Design the part that joins a tilting cradle's deck to its near trunnion. Heights and lengths are from the tilt axis, widths from the machine's mid-plane.

- Deck: 20 mm thick, underside 6 above the axis, from 265 behind to 205 in front; it ends at width 207. An apron 10 thick hangs 45 below it, 187 in front.
- Trunnion: 40 mm pilot, 12 long; collar 92 across and 30 thick; six M8 screws on a 73 circle. Its bearing, at width 299, carries 6.2 kN.
- Cheek: inner face at width 267.
- Stop block: reaches in to width 212. Its top is 107 below the axis, from 105 to 265 behind; its front face is 105 behind, down to 162 below. Meet it about two degrees past level and past upright (front end down), with up to 35 kN.
- A cable arm is welded low on the inner face, 100 behind.

200 a year.

I use 15 mm S235 plate, laser-cut and welded to deck and apron. The pilot bore and threads are cut after welding, so that distortion does not move them.

The bearing sits 77 mm outside the plate, so the screws hold 6,200 × 0.077 = 477 N m. The hardest-pulled one sees about 4 × 477/(6 × 0.073) = 4.4 kN, and 15 mm gives an M8 thread twelve turns.

The upright stop pulls much harder. It pushes on the plate at width 217, so the near bearing takes about 35 × (299 + 217)/598 = 30 kN. The screws then hold 30 × 0.077 = 2.3 kN m, and the hardest-pulled one sees about 21 kN. Class 8.8 clamps an M8 with only about 17 kN, and the collar could lift at its edge. The six screws must therefore be class 12.9, tightened to 40 N m, which clamps with about 28 kN.

The straight lower edge, 100 mm below the axis, is also the stop face. Level, it clears the block by 7 mm and touches 206 mm behind the axis, after 2.0°. Upright, it clears the block's front by 5 mm and touches after about the same angle.

The upper edge stands 12 mm above the deck, which leaves a corner for the weld. Over the trunnion it rises to 50 mm, to back the whole collar of 46 mm radius.

CAD program (CadQuery, mm):

```python
"""Near side: x runs forward and y up from the tilt axis; z = 0 is the inner face, at width 207, and z runs outward."""

import cadquery as cq

EDGE = 1  # lead-in chamfers

SIDE_T = 15
DECK_REAR = -265
DECK_FRONT = 205
SIDE_TOP = 38
SIDE_LOW = -100
SIDE_OUTLINE = [(DECK_REAR, -55, 10), (-210, SIDE_LOW, 10), (155, SIDE_LOW, 10), (DECK_FRONT, -64, 10), (DECK_FRONT, SIDE_TOP, 5), (85, SIDE_TOP, 10),
                (55, 50, 10), (-55, 50, 10), (-85, SIDE_TOP, 10), (DECK_REAR, SIDE_TOP, 5)]
PILOT_D = 40

side = (
    cq.Workplane("XY")
    .polyline([(x, y) for x, y, radius in SIDE_OUTLINE])
    .close()
    .extrude(SIDE_T)
    .faces(">Z")
    .workplane(origin=(0, 0, 0))
    .hole(PILOT_D)
    .faces(">Z")
    .edges("%CIRCLE")
    .chamfer(EDGE)
    .faces(">Z")
    .workplane(origin=(0, 0, 0))
    .polarArray(73 / 2, 0, 360, 6)
    .hole(8)
)

for x, y, radius in SIDE_OUTLINE:
    corner = cq.selectors.NearestToPointSelector((x, y, SIDE_T / 2))
    side = side.edges("|Z").edges(corner).fillet(radius)

result = side
```
